- Job: the upper right member of a laboratory instrument's welded steel frame. It joins two posts, supports the roof and carries one hinge of a heavy hood.
- Datum: the front post's axis (y = 0, rearward positive) and the post tops (z = 0).
- Posts: 40 x 40 mm, at y = 0 and y = 313.5.
- Roof: its underside lies at z = 40, with M4 screws from above at y = -38, 75, 130 and 295. It leaves room from y = -160 to 333.
- Cross member: one M4 screw from the inboard side at y = -70, z = 20.
- Hinge plate: welded to the inboard side, covering y = -158 to -102, z = 6.5 to 31.5.
- Load: up to 500 N from hood and gas spring at the hinge's axis, y = -194, z = -18.5.
- Dry laboratory; coated with the frame. 150 a year.

The hinge sits well ahead of the front post, so this is a cantilever first and a roof support second. The 500 N act 174 mm in front of the post's face: 87 N m. A 40 x 40 x 4 tube in S235 has a section modulus of about 5,800 mm³, so it sees 15 MPa.

The 40 mm height fills the space between post tops and roof exactly, and the width matches the posts for welding. I saw it 474 long, from y = -143 to 331. That gives the hinge plate 41 mm of rail to weld to, and stays inside the roof at both ends.

The 4 mm wall holds more than five turns of an M4 thread. The four roof screws and the cross member's screw go straight into it, with no nuts inside a closed tube.

The model, in FreeCAD:

```python
"""Right top rail.

y counts from the instrument's front, so the front post's axis is at y = 815.
z = 0 is the tube's middle, 20 above the post tops; inboard is -x.
"""

import FreeCAD as App
import Part
from FreeCAD import Vector

X = Vector(1, 0, 0)
Z = Vector(0, 0, 1)


DEPTH = 1150
HOUSING_Y = 652
TUBE, TUBE_WALL, TUBE_R = 40, 4, 6
TOP_RAIL_Y = (HOUSING_Y + 20, DEPTH - 4)
ROOF_SCREW_Y = (777, 890, 945, 1110)
HEAD_RAIL_Y = 720


def drill(shape, points, way, d, depth):
    return shape.cut([Part.makeCylinder(d / 2, depth, Vector(*p), way) for p in points])


def rounded_bar(y, w, h, r):
    length = y[1] - y[0]
    bar = Part.makeBox(w, length, h, Vector(-w / 2, y[0], -h / 2))
    return bar.makeFillet(r, [e for e in bar.Edges if e.BoundBox.YLength > length / 2])


def tube(y, w=TUBE, h=TUBE, wall=TUBE_WALL, r=TUBE_R):
    outer = rounded_bar(y, w, h, r)
    return outer.cut(rounded_bar(y, w - 2 * wall, h - 2 * wall, r - wall))


rail = tube(TOP_RAIL_Y)
rail = drill(rail, [(0, y, TUBE / 2) for y in ROOF_SCREW_Y], -Z, 4, TUBE_WALL)
rail = drill(rail, [(-TUBE / 2, HEAD_RAIL_Y + 25, 0)], X, 4, TUBE_WALL)

result = rail
Part.show(result)
```
